This plate is the upper floor of a small indoor teaching robot, 2,000 a year; the origin is its middle and the nose points to -y. It rests on M3 posts at (±52, ±88) and (±54, 0), between wheels that rise past it beyond x = ±51.5 and, seen from above, from y = ±10.5 to ±77.5. It carries under 0.5 kg: a servo dropped in from above (body 12.2 x 22.8 centred at (0, -73), M2 ear holes at y = -87 and -59, lead leaving its front); a controller with holes at (15.3, -27.8), (16.5, 20.5), (-35.5, 15.4) and (-35.5, -12.6); a battery on M3 posts at (±23.5, 48.5) and (±23.5, 79.5); and an infrared board lying flat, with M2 holes at (27.6, -74) and (37.8, -74) and rows of three soldered pins centred at (32.7, -60.5) and (32.7, -67.5). Eighteen leads rise ahead of the controller and eight behind. Pupils' construction sets need 4.8 holes at 8 pitch.

A flat plate full of holes, at 2,000 a year, suits laser-cut 3 plywood, which needs no tooling. Between the wheels it is 99 wide and clears them by 2. Beyond them it widens into ears for the end posts, and tabs 11 wide carry the middle posts, 5 clear of each tyre as seen from above.

The servo's opening is 12.6 x 23.2. A notch of 4.4 x 1.6 lets its lead pass as it drops in; the notch runs 0.3 into the front screw's hole, and the servo's ear covers it. Two 24 holes take the leads, and slots 3 wide clear the infrared board's solder joints. Two of the controller's holes are drawn out into slots.

Each end has seven 4.8 holes. A line scored 0.3 deep shows the pupil where the controller goes. The thinnest wood is the 1.3 between the servo's opening and its rear screw, which the servo's ear covers. The end posts' holes leave 1.9 to the edge.

The model, in build123d:

```python
"""Upper deck."""

import math
from build123d import *

PLY = 3
PITCH = 2.54
CUT_PLAY = 0.4
M3_HOLE = 3.2
M2_HOLE = 2.2
PAN_Y = -78.5
CORNERS = {"front left": (1, -1), "front right": (-1, -1), "rear left": (1, 1), "rear right": (-1, 1)}
DECK_L, DECK_W, DECK_END_R, EAR_Y, EAR_R = 227, 99, 76, 83, 2
TAB_SPAN, TAB_W = 136, 11
POSTS = [(side * x, y) for side in (1, -1) for x, y in ((52, -88), (54, 0), (52, 88))]
ROW_Y, ROW_PITCH, ROW_COUNT, ROW_D = 102, 8, 7, 4.8
CABLE_HOLE_D, FRONT_HOLE_Y, REAR_HOLE_Y = 24, -44, 34
LEAD_NOTCH, RELIEF_W = (4.4, 1.6), 3  # for the servo's lead, and under soldered pins
SPARE_HOLES = [(24.5, -26.5), (24.5, 19.5)]
UNO_SLOTS = (9, 3.5)  # how far the two holes at the socket end are drawn out
SCORE = [(34, -35), (34, 22), (-36.5, 22), (-36.5, 20), (-39, 17.5), (-39, -18.5), (-36.5, -21), (-36.5, -33.5), (-35, -35)]
SCORE_W, SCORE_DEPTH = 0.15, 0.3
SERVO_L = 22.8
SERVO_W = 12.2
SERVO_FRONT = 5.9
SERVO_HOLES = 28
SERVO_MID = SERVO_L / 2 - SERVO_FRONT
SERVO_SCREWS = [(0, PAN_Y + SERVO_MID + end * SERVO_HOLES / 2) for end in (-1, 1)]
UNO_AT = (30.5, 23)
UNO_HOLES = [(15.24, 50.8), (13.97, 2.54), (66.04, 7.62), (66.04, 35.56)]
IR_AT = (32.7, -67)
IR_HOLES = [(-5.1, -7), (5.1, -7)]
IR_HEADER_Y = 6.5
IR_EYE_Y = -0.5
IR_SCREWS = [(IR_AT[0] + x, IR_AT[1] + y) for x, y in IR_HOLES]
BATTERY_Y = 64
BRASS_AT = [(sx * 23.5, sy * 15.5) for sx, sy in CORNERS.values()]
CUT = Mode.SUBTRACT


def on_uno(u, v):
    """Where a point of the controller lies on the car: its sockets face left."""
    return UNO_AT[0] - u, UNO_AT[1] - v


def deck_sketch():
    """The outline, the post holes and the two rows of holes."""
    with BuildSketch() as deck:
        with Locations((0, DECK_END_R - DECK_L / 2)):
            Circle(DECK_END_R)
        split(bisect_by=Plane.XZ.offset(EAR_Y))
        fillet(deck.vertices().group_by(Axis.Y)[-1], EAR_R)
        mirror(about=Plane.XZ)
        Rectangle(DECK_W, 2 * EAR_Y)
        SlotOverall(TAB_SPAN, TAB_W)
        with Locations(*POSTS):
            Circle(M3_HOLE / 2, mode=CUT)
        with GridLocations(ROW_PITCH, 2 * ROW_Y, ROW_COUNT, 2):
            Circle(ROW_D / 2, mode=CUT)
    return deck.sketch


with BuildPart() as deck:
    extrude(deck_sketch(), PLY)
    with BuildSketch():
        with Locations((0, FRONT_HOLE_Y), (0, REAR_HOLE_Y)):
            Circle(CABLE_HOLE_D / 2)
        with Locations((0, PAN_Y + SERVO_MID)):
            Rectangle(SERVO_W + CUT_PLAY, SERVO_L + CUT_PLAY)
        with Locations((0, PAN_Y - SERVO_FRONT - CUT_PLAY / 2)):  # lets the servo's lead pass as it drops in; its ear covers this
            Rectangle(*LEAD_NOTCH, align=(Align.CENTER, Align.MAX))
        with Locations(*((IR_AT[0], IR_AT[1] + y) for y in (IR_HEADER_Y, IR_EYE_Y))):  # room for the infrared board's solder joints
            SlotCenterToCenter(2 * PITCH, RELIEF_W)
        with Locations(*SERVO_SCREWS, *IR_SCREWS):
            Circle(M2_HOLE / 2)
        with Locations(*SPARE_HOLES, *(on_uno(*hole) for hole in UNO_HOLES[2:]), *((x, BATTERY_Y + y) for x, y in BRASS_AT)):
            Circle(M3_HOLE / 2)
        for hole, length in zip(UNO_HOLES, UNO_SLOTS):
            x, y = on_uno(*hole)
            with Locations((x, y + math.copysign(length / 2, y))):
                SlotCenterToCenter(length, M3_HOLE, rotation=90)
    extrude(amount=PLY, mode=CUT)
    with BuildSketch(Plane.XY.offset(PLY)):  # the line that shows the builder where the controller goes
        line = Polygon(*SCORE, align=None, mode=Mode.PRIVATE)
        offset(line, SCORE_W / 2, kind=Kind.INTERSECTION)
        add(offset(line, -SCORE_W / 2, kind=Kind.INTERSECTION, mode=Mode.PRIVATE), mode=CUT)
    extrude(amount=-SCORE_DEPTH, mode=CUT)

result = deck.part
```
